- Last gear of a disc drive in a household window cleaning robot; it should run quietly.
- Datum: the shaft's axis and the floor of the gear pocket, whose radius is 25.4 mm at the floor.
- Shaft: a square, 7.2 mm across flats with corners on a 10 mm circle, from 7 to 17.5 mm high, above a shoulder.
- A bearing boss, 20 mm across, stands 5 mm high round the shaft.
- Pinion: acetal, 13 teeth, module 0.8, profile shift +0.3, from 2.5 to 10.5 mm high, 29.2 mm from the shaft.
- Over the pinion turns a wheel of 19.4 mm radius; its underside may sink to 10.3 mm.
- Torque 1.1 N m in work and 1.75 N m at peak, both ways, at about 66 rpm.
- Grease, room air of any humidity, 0 to 40 °C.
- Yearly need: 120,000.

Nylon against an acetal pinion runs quietly and wears less than a plastic on itself, so the gear is moulded PA6. The centre distance settles the teeth: 2 × 29.2/0.8 − 13 = 60. They are shifted in by 0.3 to suit the pinion.

Nylon grows in humid air, here by up to 0.8%. The teeth are therefore moulded that much small, and thinned by 0.15 mm, so that the mesh does not bind when swollen.

Height is short between the bearing boss and the wheel above. The gear is a cup turned down over the boss: a toothed rim 7.2 mm wide, a 2 mm web at its top, and a hub 13.5 mm across that rises past the overhanging wheel.

The hub grips the square by 0.14 mm as moulded, and by 0.08 mm when fully swollen. It is 10.5 mm long, so that the peak torque presses on the corners with only about 12 MPa. A flared mouth guides it on.

The square hole swells with the nylon, by 0.8% or 0.06 mm. Moulded 7.12 mm across flats, it would keep only 0.02 mm of grip, too little to hold the gear down, with the wheel only 0.6 mm above its rim. The hole is therefore moulded 0.8% small, like the teeth: 7.06 mm across flats and 9.84 mm across corners. Pressed on dry, it is stretched by about 2%; dry PA6 yields at about 4%.

The model, in build123d:

```python
"""Output gear. Z is the shaft's axis; the floor of the gear pocket lies at Z = 23."""

import math
from build123d import *

WALL = 2
DRAFT = 0.6
PRESSURE, BACKLASH = 20, 0.15
SPUR_MODULE = 0.8
GEAR_TEETH = 60
SHIFT = 0.3
GEAR_SWELL = 0.008  # nylon grows by so much in room air; the output gear's teeth and square hole are moulded that much small
LAY_TURN = 25
GEAR_RIM_Z = (25.5, 32.7)
GEAR_HUB_D = 13.5
SHAFT_D = 10
GEAR_FLATS = 7.2
SQUARE_GRIP = 0.08
GEAR_Z = (30, 40.5)


def sin(angle):
    return math.sin(math.radians(angle))


def cos(angle):
    return math.cos(math.radians(angle))


def tan(angle):
    return math.tan(math.radians(angle))


def outline(points):
    """A polygon; a third number at a corner is its radius."""
    with BuildSketch() as sketch:
        area = sum(a[0] * b[1] - a[1] * b[0] for a, b in zip(points, [*points[1:], points[0]]))
        Polygon(*[p[:2] for p in (points if area > 0 else points[::-1])], align=None)
        for x, y, radius in (p for p in points if len(p) > 2):
            fillet(sketch.vertices().sort_by_distance((x, y, 0))[0], radius)
    return sketch.sketch


def turned(points, arc=360):
    """An (r, z) outline revolved about Z."""
    with BuildPart() as part:
        revolve(Plane.XZ * outline(points), Axis.Z, arc)
    return part.part


def drafted(sketch, z0, z1, lean=DRAFT):
    """A sketch at z0 extruded to z1, narrowing by lean."""
    plane = Plane((0, 0, z0), z_dir=(0, 0, math.copysign(1, z1 - z0)))
    with BuildPart() as part:
        extrude(Pos(0, 0, z0) * sketch, abs(z1 - z0), dir=plane.z_dir)
        if lean:
            draft([f for f in part.faces() if abs(f.normal_at().Z) < 0.1], plane, lean)
    return part.part


def keyed(d, flats):
    """The section of the output shaft where it is square."""
    with BuildSketch() as sketch:
        Circle(d / 2)
        Rectangle(flats, flats, mode=Mode.INTERSECT)
    return sketch.sketch


def toothed(teeth, module, turn, shift=0, thinned=0, helix=0):
    """The section of an involute gear with rounded roots; its first tooth points along turn."""
    pitch = module * teeth / 2 / cos(helix)
    base, root, tip = pitch * math.cos(math.atan(tan(PRESSURE) / cos(helix))), pitch + (shift - 1.25) * module, pitch + (shift + 1) * module
    foot, half = max(base, root + 0.2 * module), (90 + math.degrees(2 * shift * tan(PRESSURE))) / teeth - math.degrees(thinned / 2 / pitch)

    def involute(r):
        angle = math.acos(base / r)
        return math.degrees(math.tan(angle) - angle)

    def at(r, tooth, angle=0):
        return r * cos(turn + tooth * 360 / teeth + angle), r * sin(turn + tooth * 360 / teeth + angle)

    def flank(r, tooth, side):
        return at(r, tooth, side * (half + involute(pitch) - involute(r)))

    with BuildSketch() as section:
        with BuildLine():
            for k in range(teeth):
                for side in (-1, 1):
                    ThreePointArc([flank(r, k, side) for r in (foot, (foot + tip) / 2, tip)])
                Line(flank(tip, k, -1), flank(tip, k, 1))
                ThreePointArc(flank(foot, k, 1), at(root, k + 0.5), flank(foot, k + 1, -1))
        make_face()
    return section.sketch


(low, high), hub, module = GEAR_RIM_Z, GEAR_HUB_D / 2, SPUR_MODULE / (1 + GEAR_SWELL)
rim, web = module * (GEAR_TEETH / 2 - SHIFT - 4), high - WALL
with BuildPart() as gear:
    add(drafted(toothed(GEAR_TEETH, module, LAY_TURN, -SHIFT, BACKLASH), low, high, 0))
    add(turned([(0, low), (rim + 0.1, low), (rim, web, 0.8), (0, web)]), mode=Mode.SUBTRACT)
    add(turned([(0, GEAR_Z[0]), (hub, GEAR_Z[0]), (hub + 0.8, web), (hub + 0.8, high), (hub, high + 0.8), (hub - 0.1, GEAR_Z[1]), (0, GEAR_Z[1])]))
    add(drafted(keyed((SHAFT_D - SQUARE_GRIP) / (1 + GEAR_SWELL), (GEAR_FLATS - SQUARE_GRIP) / (1 + GEAR_SWELL)), *GEAR_Z, 0), mode=Mode.SUBTRACT)
    add(drafted(keyed(SHAFT_D + 0.6, GEAR_FLATS + 0.6), GEAR_Z[0], GEAR_Z[0] + 1, 30), mode=Mode.SUBTRACT)

result = gear.part
```
